- Job: hold a charger's small breaker door shut, and draw it the last millimetre onto its foam gasket as the key turns.
- Datum: spindle axis; the keeper lies below it when shut.
- Spindle: 5.6 square, corners R1, 1.8 long; a screw head clamps the cam on it.
- Keeper: fixed round pin, 4 across, its axis 15.5 below the spindle's. The cam's outer face slides on the pin's inner side.
- Travel: 90°, from pointing sideways to pointing down. Opened, the cam must clear the keeper.
- Stops: two plastic faces, each 7 from the spindle's axis, meet the cam's flank at either end of travel.
- Torque: up to 1.5 N m against a stop.
- Setting: damp air, −35 to +55 °C, no lubrication.
- Number: 20,000 a year.

The cam is flat, so one press stroke pierces and blanks it from 2 mm stainless sheet, which needs no coating on its sliding face. Tumbling removes the burr that would scrape the keeper.

It reaches 18.5 from the axis, 1 past the keeper's far side. Its width of 14 puts a flank on each stop face. Turned aside it reaches only 7 toward the keeper, whose near side is at 13.5. The ends have R6.5 corners.

The corner that meets the keeper first is ground to a 30° lead-in, from full thickness down to 0.8. It can therefore catch a door that stands up to 1.2 proud and pull it in.

The square hole is 5.7, with 0.05 a side on the spindle. Across it, 1.5 N m bends the plate to about 25 MPa.

The part in FreeCAD (millimetres):

```python
"""Latch cam."""

from math import cos, radians, sin
import FreeCAD as App
import Part
from FreeCAD import Vector


def polar(radius, angle, x=0, y=0):
    return x + radius * cos(radians(angle)), y + radius * sin(radians(angle))


LATCH_SQUARE = 5.6
CAM_W = 14
CAM_L = 18.5
CAM_T = 2
CAM_R, CAM_RAMP, CAM_RAMP_WAY = 6.5, 30, 225  # the lead-in on the corner that meets the keeper first
CAM_RAMP_FOOT = Vector(*polar(CAM_R, CAM_RAMP_WAY, CAM_R - CAM_W / 2, CAM_R - CAM_L), 0.8)


def pad(size, z0, z1, at=(0, 0), radius=0):
    """A rectangular pad, rib or pocket of that size from z0 to z1."""
    corner = Vector(at[0] - size[0] / 2, at[1] - size[1] / 2, z0)
    box = Part.makeBox(size[0], size[1], z1 - z0, corner)
    if not radius:
        return box
    upright = [e for e in box.Edges if abs(e.Vertexes[0].Z - e.Vertexes[1].Z) > 1e-6]
    return box.makeFillet(radius, upright)


cam = pad((CAM_W, CAM_L + CAM_W / 2), 0, CAM_T, (0, (CAM_W / 2 - CAM_L) / 2), CAM_R)

ramp_turn = App.Rotation(Vector(0, 0, 1), CAM_RAMP_WAY) * App.Rotation(Vector(0, 1, 0), CAM_RAMP)
ramp = Part.makeBox(2 * CAM_W, 2 * CAM_W, CAM_W, Vector(-CAM_W, -CAM_W, 0))
cam = cam.cut(ramp.transformed(App.Placement(CAM_RAMP_FOOT, ramp_turn).toMatrix()))

cam = cam.cut(pad((LATCH_SQUARE + 0.1, LATCH_SQUARE + 0.1), 0, CAM_T, radius=1))

result = cam.removeSplitter()
Part.show(result)
```
